An electrician should see the three fuses behind the shut cover of a fuse switch, through a part that closes the cover's opening with edge gaps under 2.5 mm and goes in from the front without screws. Measured from the opening's lower edge and the cover's centre line, the opening is 140.5 mm high and 38.5 mm wide, with a 4 mm sill below it; sill and inner webs offer a seat 2.6 mm behind the cover's front, which is an arc of 2,000 mm radius with its foremost point 17 mm above the opening. The side walls, 38.3 mm apart inside, have 6.7 mm wide catch windows at heights 26.7 and 106, whose catching edges lie 13.7 and 17.3 mm behind the front, and a fixed sealing eye comes through at x = 16.4 to 18.4, heights 59 to 69; fuses giving off 27 W warm the space behind, and 50,000 are needed a year.

Clear polycarbonate in a flame-retardant grade shows the fuses and is tough enough for snap legs, so pane and fastening are one injection moulding.

The pane follows the cover's 2,000 mm arc and is an even 2.2 mm thick, which lets it cool evenly and stay clear. On its seat it lies 0.4 mm below the cover's front. At 37.8 mm wide it leaves about 0.35 mm on each side, far below the 2.5 mm allowed. Its lower end runs 4 mm past the opening and rests on the sill.

Four legs, 6 mm wide and 1.6 mm thick, reach back to the catch windows. Their barbs overlap the edges by 0.5 mm. The lower pair is the shorter, because the arched front falls back there: over 11.2 mm the strain is 1.5 × 1.6 × 0.5 / 11.2² = 1%, which polycarbonate takes.

A notch in the right-hand edge, 3 mm wide and 14.8 mm high, lets the sealing eye through; the cover's slotted web behind it keeps the gap round the eye small.

The part in OpenSCAD (millimetres):

```openscad
// Window. x runs from the cover's centre line, z upward from 67 mm above the opening's lower edge.
// The front faces -y; its foremost point is at y = -116.

$fn = 96;

DRAFT = 0.5;
SHEET = 1.6;
HALF_W = 26;
BARB = 0.5;
BLADE_Y = -56;
SEAT_F = BLADE_Y - 37.3;
EYE_X = [16.1, 18.7];
FRONT = -116;
FRONT_R = 2000;
TOP = 90.5;
BOTTOM = -71;
OPENING_W = 19.3;
OPENING_Z = 73.5;
PANE_T = 2.2;
PANE_SEAT = 2.6;
// the window's snap legs
LEG_Z = [39, -40.3];
LEG_W = 6;
LEG_CATCH = -98;
EYE_SLOT = EYE_X[0] - 0.2;  // in the cover
EYE_NOTCH = [-8.3, 6.5];    // in the window
ARC_STEPS = 64;

half = OPENING_W - 0.4;

// The point [y, z] on the cover's arched front.
function front(z, behind = 0) =
    [FRONT + FRONT_R - sqrt(pow(FRONT_R, 2) - pow(TOP - z, 2)) + behind, z];

// Extrudes a profile (y, z) along x, to both sides.
module across(half) {
    rotate([90, 0, 90])
        linear_extrude(height = 2 * half, center = true)
            children();
}

// A slab that follows the cover's front, from near to far behind it.
module arched(near, far, z0, z1, half) {
    step = (z1 - z0) / ARC_STEPS;
    across(half)
        polygon(concat(
            [for (i = [0 : ARC_STEPS]) front(z0 + i * step, near)],
            [for (i = [0 : ARC_STEPS]) front(z1 - i * step, far)]
        ));
}

// A springy arm at each side, from the depth root; its barb stands out to reach and bears at the depth catch.
module snap_arms(x, z, root, catch, reach, width = 5, barb_w = 2.2) {
    tip = catch + 2.5;
    narrowing = (tip - root) * tan(DRAFT);

    for (side = [0, 1])
        mirror([side, 0, 0])
            translate([0, 0, z]) {
                // the arm, drafted from root to tip
                intersection() {
                    linear_extrude(height = 2 * width, center = true)
                        polygon([
                            [x - SHEET, root],
                            [x, root],
                            [x + 0.01 * (catch - root), catch],
                            [x, tip],
                            [x - SHEET + narrowing, tip]
                        ]);
                    across(HALF_W)
                        polygon([
                            [root, -width / 2],
                            [tip, -width / 2 + narrowing],
                            [tip, width / 2 - narrowing],
                            [root, width / 2]
                        ]);
                }
                // the barb
                linear_extrude(height = barb_w, center = true)
                    polygon([
                        [x - 0.5, catch],
                        [reach, catch],
                        [reach, catch + 0.4],
                        [x, tip],
                        [x - 0.5, tip]
                    ]);
            }
}

module window() {
    difference() {
        arched(PANE_SEAT - PANE_T, PANE_SEAT, BOTTOM, OPENING_Z - 0.3, half);
        translate([EYE_SLOT, FRONT, EYE_NOTCH[0]])
            cube([HALF_W - EYE_SLOT, SEAT_F - FRONT, EYE_NOTCH[1] - EYE_NOTCH[0]]);
    }
    for (z = LEG_Z)
        snap_arms(half, z, front(z, PANE_SEAT - 0.5)[0], LEG_CATCH + 0.05,
                  OPENING_W - 0.15 + BARB, LEG_W, LEG_W - 1);
}

window();
```
